At the front of a robot's wrist, a bearing 76 mm across must be held in its casting, and the oil behind it kept in by a 65 × 75 × 6 mm lip seal. Taking the bearing's front face as zero, the casting's front face is at 4 mm and at least 96 mm across, its 76 mm bore ends there in an 80 mm step for an O-ring, and a 65 mm shaft turns inside at up to 600°/s; the tool's rear face turns with it from 32 mm onward. The tool can tilt the bearing with 90 N m, and weld spatter and knocks reach this spot.

One turned piece does both jobs. Its nose, 75.96 mm across, enters the casting's bore and presses on the bearing's outer ring. It is 4.2 mm long, so the flange stays 0.2 mm off the casting and the clamping force goes into the ring.

The flange is 95 mm across and 4.8 mm thick. Eight M3 screws on an 88 mm circle hold it; 90 N m of tilt pulls on the worst of them with 4 × 90/(8 × 0.088) = 0.5 kN, which M3 carries easily.

In front a sleeve of 81 mm runs out to 30 mm and carries the seal at its end, 2 mm clear of the turning tool. The bore of 71 mm leaves 3 mm round the shaft.

Round the seal the wall is only 3 mm. C45 steel dents less there than aluminium would, and I blacken it against rust.

The model, in build123d:

```python
"""J6 housing. Its axis is z, forward is up, and the bearing's front face lies at z = 60, not at zero."""

import math
from functools import cache
from typing import NamedTuple
from build123d import *

LEAD_IN = 0.5
SLIP = 0.04
NIP = 0.2  # a clamp ring bears on its bearing's outer ring, and stands this far off the casting
PITCH = {3: 0.5, 4: 0.7, 5: 0.8, 6: 1, 8: 1.25, 10: 1.5, 12: 1.75, 16: 2}
CLEARANCE = {3: 3.4, 4: 4.5, 5: 5.5, 6: 6.6, 8: 9, 10: 11, 12: 13.5, 16: 18}
CAP_HEAD = {3: (5.5, 2.5), 4: (7, 3), 5: (8.5, 4), 6: (10, 5), 8: (13, 6), 10: (16, 8), 12: (18, 10), 16: (24, 14)}  # ISO 4762: head, key
UP = Plane.XY


def sign(value):
    return 1 if value > 0 else -1


def polar(r, degrees, at=(0, 0)):
    return at[0] + r * math.cos(math.radians(degrees)), at[1] + r * math.sin(math.radians(degrees))


def bolt_circle(d, count, start=0, at=(0, 0)):
    return tuple(polar(d / 2, start + 360 * k / count, at) for k in range(count))


class Bore(NamedTuple):
    """A round seat from the level top down to floor, with a lead-in at its mouth, round an island, or tapped to a pitch."""
    d: float
    top: float
    floor: float
    at: tuple = (0, 0)
    lead: float = 0
    island: float = 0
    pitch: float = 0


class Pocket(NamedTuple):
    """A milled pocket or face inside corners (u, v, radius), round an island."""
    corners: tuple
    top: float
    floor: float
    island: tuple = ()


class Drilled(NamedTuple):
    """Holes of diameter d at spots; tapped ones have thread mm of thread, reamed ones take a dowel."""
    spots: tuple
    d: float
    top: float
    floor: float
    thread: float = 0
    pitch: float = 0
    sink: float = 0
    reamed: bool = False


class Screws(NamedTuple):
    """A set of like screws: the heads bear at the level seat, the tapped piece begins at joint."""
    size: int
    length: int
    spots: tuple
    seat: float
    joint: float
    kind: str = "Screw"

    @property
    def way(self):
        return sign(self.seat - self.joint)

    @property
    def thread(self):
        return round(self.length - abs(self.seat - self.joint) + 2 * PITCH[self.size], 1)

    def clear(self, top=None, floor=None):
        sink = 2.24 * self.size if self.kind == "Countersunk screw" else 0
        return Drilled(self.spots, CLEARANCE[self.size], self.seat if top is None else top, self.joint if floor is None else floor, sink=sink)

    def sunk(self, top):
        return [*(Bore(CAP_HEAD[self.size][0] + 1, top, self.seat, spot) for spot in self.spots), self.clear()]

    def tapped(self, through=0):
        pitch = PITCH[self.size]
        thread = through + 2 * pitch if through else self.thread
        return Drilled(self.spots, self.size, self.joint, self.joint - self.way * (thread + 2 * pitch), thread, pitch)


HEAD_FRONT = 64
J6_BEARING = (60, 76, 8)
J6_BEARING_X = 52
J6_SEAL = (65, 75, 6)
J6_HOUSING_X = 90
J6_HOUSING_SCREWS = Screws(3, 12, bolt_circle(88, 8, 22.5), HEAD_FRONT + 5, HEAD_FRONT)


def rounded(corners):
    """For each corner (u, v, radius): the point where its arc begins, its middle and its end."""
    arcs = []
    for before, (u, v, r), after in zip((corners[-1], *corners), corners, (*corners[1:], corners[0])):
        tip = Vector(u, v)
        a, b = (Vector(*before[:2]) - tip).normalized(), (Vector(*after[:2]) - tip).normalized()
        half = math.radians(a.get_angle(b)) / 2
        arcs.append((tip + a * r / math.tan(half), tip + (a + b).normalized() * (r / math.sin(half) - r), tip + b * r / math.tan(half)) if r else (tip,))
    return arcs


def outline(corners):
    arcs, edges = rounded(corners), []
    for arc, following in zip(arcs, (*arcs[1:], arcs[0])):
        if len(arc) == 3:
            edges.append(Edge.make_three_point_arc(*arc))
        edges.append(Edge.make_line(arc[-1], following[0]))
    return Face(Wire(edges))


def broken(profile):
    """A half section (diameter, level, chamfer) as points (radius, level), with its chamfers cut."""
    points, tips = [], [Vector(p[0] / 2, p[1]) for p in profile]
    for before, tip, after, p in zip((tips[-1], *tips), tips, (*tips[1:], tips[0]), profile):
        points += [tip + (other - tip).normalized() * p[2] for other in (before, after)] if len(p) > 2 and p[2] else [tip]
    return [(round(p.X, 4), round(p.Y, 4)) for p in points]


def revolved(plane, corners, spots):
    """Corners (radius, level, fillet), revolved about the plane's normal at each spot."""
    solid = Solid.revolve(Rot(0, 0, 7) * Plane.XZ.location * outline(corners), 360, Axis.Z)
    return [plane * Pos(*spot) * solid for spot in spots]


def spun(plane, corners, spots=((0, 0),), mode=Mode.ADD):
    add(revolved(plane, corners, spots), mode=mode)


def turned(profile, plane=UP, spots=((0, 0),), mode=Mode.ADD):
    spun(plane, [(r, z, 0) for r, z in broken(profile)], spots, mode)


def hole_section(cut):
    """The half section of a bore or a drilled hole."""
    way = sign(cut.top - cut.floor)
    if isinstance(cut, Bore):
        mouth = [(cut.d + 2 * cut.lead, cut.top), (cut.d, cut.top - way * cut.lead)] if cut.lead else [(cut.d, cut.top)]
        return [(cut.island, cut.top), *mouth, (cut.d, cut.floor), (cut.island, cut.floor)]
    drill = round(cut.d - cut.pitch + 0.001, 1)
    mouth = [(cut.sink, cut.top), (cut.d, cut.top - way * (cut.sink - cut.d) / 2)] if cut.sink else [(cut.d, cut.top)]
    thread = [(cut.d, cut.top - way * cut.thread), (drill, cut.top - way * cut.thread)] if cut.thread else []
    return [(0, cut.top), *mouth, *thread, (drill, cut.floor), (0, cut.floor - way * 0.18 * drill)]


def machine(*groups):
    """Takes each group (plane, cuts) out of the part in hand."""
    tools = []
    for plane, cuts in groups:
        for cut in cuts:
            if isinstance(cut, Pocket):
                floor = Face(outline(cut.corners).outer_wire(), [outline(cut.island).outer_wire()] if cut.island else [])
                tools.append(Solid.extrude(plane.offset(cut.floor) * floor, plane.z_dir * (cut.top - cut.floor)))
            else:
                tools += revolved(plane, [(r, z, 0) for r, z in broken(hole_section(cut))], (cut.at,) if isinstance(cut, Bore) else cut.spots)
    if tools:
        add(tools, mode=Mode.SUBTRACT)


C = LEAD_IN
J6_HOUSING = ((71, J6_BEARING_X + J6_BEARING[2]), (J6_BEARING[1] - SLIP, J6_BEARING_X + J6_BEARING[2], 0.3), (J6_BEARING[1] - SLIP, HEAD_FRONT + NIP),
              (95, HEAD_FRONT + NIP), (95, J6_HOUSING_SCREWS.seat, C), (81, J6_HOUSING_SCREWS.seat),
              (81, J6_HOUSING_X, 1), (J6_SEAL[1], J6_HOUSING_X, C), (J6_SEAL[1], J6_HOUSING_X - J6_SEAL[2]), (71, J6_HOUSING_X - J6_SEAL[2]))
J6_HOUSING_CUTS = [(UP, [J6_HOUSING_SCREWS.clear(HEAD_FRONT + NIP, J6_HOUSING_SCREWS.seat)])]


@cache
def make_j6_housing():
    with BuildPart() as housing:
        turned(J6_HOUSING)
        machine(*J6_HOUSING_CUTS)
    return housing.part


def thread(d, pitch, start, end, male=False):
    return {"male": male, "d": d, "pitch": pitch, "from": list(start), "to": list(end)}


result = make_j6_housing()
```
